- Foot of a terminal box. It holds the box's floor 18 mm above a splash cover's roof, and shields the cable opening between them.
- Datum: the opening's centre (x right, y rearward), and the roof's upper face.
- Roof: two bars, 10 mm high and 96 long, with outer faces at x -42.5 and 42.5. Lower cross bars, 6 mm high, join their ends, and close a kerb round the opening. Each has M3 threads facing outward, 5 mm up, at y -36, 0 and 36.
- Box: flat floor, with M4 screws from below at x -25.5 and 28.5, y -32 and 36. A cable gland's nut, 26 across flats and 6 high, hangs under it at (-4.5, -21).
- Air tube: 4 mm, enters from the front at x 21.5, 11 mm up, then turns down into the opening. It is already in place when the box is lowered.
- Load: the box, and the pull of two plugs.
- Chips and coolant splash.
- 200 a year.

A flat top to carry the box and a skirt to keep splash out make an upturned pan. I cut it by laser from 2 mm DC01 and bend its four sides. At 200 a year that needs no tool of its own.

It is 90 mm wide, for the side flanges to go over the bars' outer faces, and three 3.4 mm holes in each take the screws. These come in from the side, where they can be reached with the box in place. At 89 mm it would be 85 mm inside, exactly what the bars measure, with no play for bends, welds and paint. At 90 mm it has 0.5 mm a side, and the screws draw the flanges in by as much. The length is 108 mm, which leaves 4 mm inside beyond each end of the bars.

The gland's nut measures 30 mm over its corners, so it hangs through a 31 mm hole and the box lies flat. The air tube has a notch 7 mm wide, open at the bottom, so the pan can be lowered over it.

The corners are not welded. They are relieved for 5 mm at the bends; below that the flanges meet with a 0.5 mm gap, and the kerb behind them holds back what still runs in along the roof. It does not stop what flies in: the reliefs are open from 13 to 18 mm up, and the tube's notch over its whole height, while the cross bars end at 6 mm. Bare, the pan would let splash and small chips into the opening there. So a strip of closed-cell nitrile foam, 4 mm thick, 16 high and 86 long, is glued inside the front flange after painting, and another inside the rear one. They fill the 4 mm beyond the bars' ends, and reach 1 mm further in than the reliefs and the notch. The front strip is slit from below for the tube.

CAD program (build123d, mm):

```python
"""Box support."""

from build123d import *

CLEAR = {2.5: 2.9, 3: 3.4, 4: 4.5, 5: 5.5, 6: 6.6, 8: 9, 10: 11}
STATIONS = 16
STEP = 360 / STATIONS
DRIVE_ANGLE = 45
WHEEL_R = 122
LOCK_ANGLE = DRIVE_ANGLE - 2.5 * STEP
LOCK_STROKE = 15
GUIDE_IN = WHEEL_R + 2
GUIDE_L = 35
GUIDE_WALL = 10
CYL_W = 29
CYL_L = 35 + LOCK_STROKE
CYL_Z = 83
CYL_PORT = 6
CYL_FACE = GUIDE_IN + GUIDE_L - GUIDE_WALL
SHEET = 2
COVER_TOP = 122
CABINET_FRONT = -82
SUPPORT_X, SUPPORT_Y, SUPPORT_W, SUPPORT_L, SUPPORT_H = 133.5, -18, 90, 108, 18  # 0.5 a side wider inside than the bars
BAR = 10
BAR_SCREWS = [-36, 0, 36]
BOX_X = 135
BOX_FRONT = -102
DUCT_D = 31
CARRIER_SCREWS = [(x, y) for x in (-27, 27) for y in (52, 120)]
DUCT = (-6, 63)
VALVE_PLATE_X = 135
VALVE_PLATE_Z = 76
VALVE_PLATE_T = 4
VALVE_OUTLET = (3.5, 17, 17)
INDICATOR_H = 35.5
TEE_H = 9
TEE_RIGHT = 4.5
ELBOW_H = 12
ELBOW_REACH = 18.5
TUBE_D = 4
UP, DOWN = (Align.CENTER, Align.CENTER, Align.MIN), (Align.CENTER, Align.CENTER, Align.MAX)
X, Y, Z = Vector(1, 0, 0), Vector(0, 1, 0), Vector(0, 0, 1)


def facing(point, way, x_dir=None):
    """A place whose z points along way."""
    return Plane(origin=point, z_dir=way, x_dir=x_dir).location


def folded(plane, t, *corners):
    """Section of sheet t thick along its mid-line, bent to an inside radius of t."""
    with BuildSketch(plane) as section:
        with BuildLine():
            FilletPolyline(*corners, radius=1.5 * t)
        trace(line_width=t)
    return section.sketch


def bore(d, depth):
    Cylinder(d / 2, depth, align=DOWN, mode=Mode.SUBTRACT)


LOCK = Rot(0, 0, LOCK_ANGLE)
CYLINDER = LOCK * facing((CYL_FACE - CYL_L, 0, CYL_Z), X, -Y)
SUPPORT = Pos(SUPPORT_X, SUPPORT_Y, COVER_TOP)
SUPPORT_SCREWS = [facing((s * SUPPORT_W / 2, y, BAR / 2), X * s) for s in (-1, 1) for y in BAR_SCREWS]
VALVE_PLATE = facing((VALVE_PLATE_X, CABINET_FRONT, VALVE_PLATE_Z), -Y, X)
VALVE = VALVE_PLATE * Pos(0, 0, VALVE_PLATE_T)
RISER = Pos((VALVE * Pos(VALVE_OUTLET)).position)
TEE = RISER * Pos(0, 0, INDICATOR_H)
ELBOW_MOUTH = facing((ELBOW_REACH, 0, ELBOW_H), X)
ELBOW = [TEE * facing((TEE_RIGHT, 0, TEE_H / 2), X, Y), CYLINDER * facing((0, -CYL_W / 2, CYL_PORT), -Y, Z)]

w, length, h, relief = (SUPPORT_W - SHEET) / 2, (SUPPORT_L - SHEET) / 2, SUPPORT_H - SHEET / 2, 2.5 * SHEET
with BuildPart() as support:
    extrude(folded(Plane.XZ, SHEET, (-w, 0), (-w, h), (w, h), (w, 0)), amount=SUPPORT_L / 2 - relief, both=True)
    extrude(folded(Plane.YZ, SHEET, (-length, 0), (-length, h), (length, h), (length, 0)), amount=SUPPORT_W / 2 - relief, both=True)
    with Locations((0, -length), (0, length)):  # below the bend reliefs the flanges close the corners
        Box(SUPPORT_W, SHEET, SUPPORT_H - relief, align=UP)
    with Locations((-w, 0), (w, 0)):
        Box(SHEET, SUPPORT_L - 2 * SHEET - 1, SUPPORT_H - relief, align=UP)
    with Locations((BOX_X - SUPPORT_X, BOX_FRONT - SUPPORT_Y, SUPPORT_H)):
        with Locations(*CARRIER_SCREWS):
            bore(CLEAR[4], SHEET)
        with Locations(DUCT):
            bore(DUCT_D, SHEET)
    with Locations(*SUPPORT_SCREWS):
        bore(CLEAR[3], SHEET)
    tube = (SUPPORT.inverse() * ELBOW[0] * ELBOW_MOUTH).position
    with Locations((tube.X, -SUPPORT_L / 2)):  # the air tube's notch runs through the bend; foam glued inside the end flanges covers it and the reliefs
        Box(TUBE_D + 3, 2 * relief, SUPPORT_H, align=UP, mode=Mode.SUBTRACT)

result = support.part
```
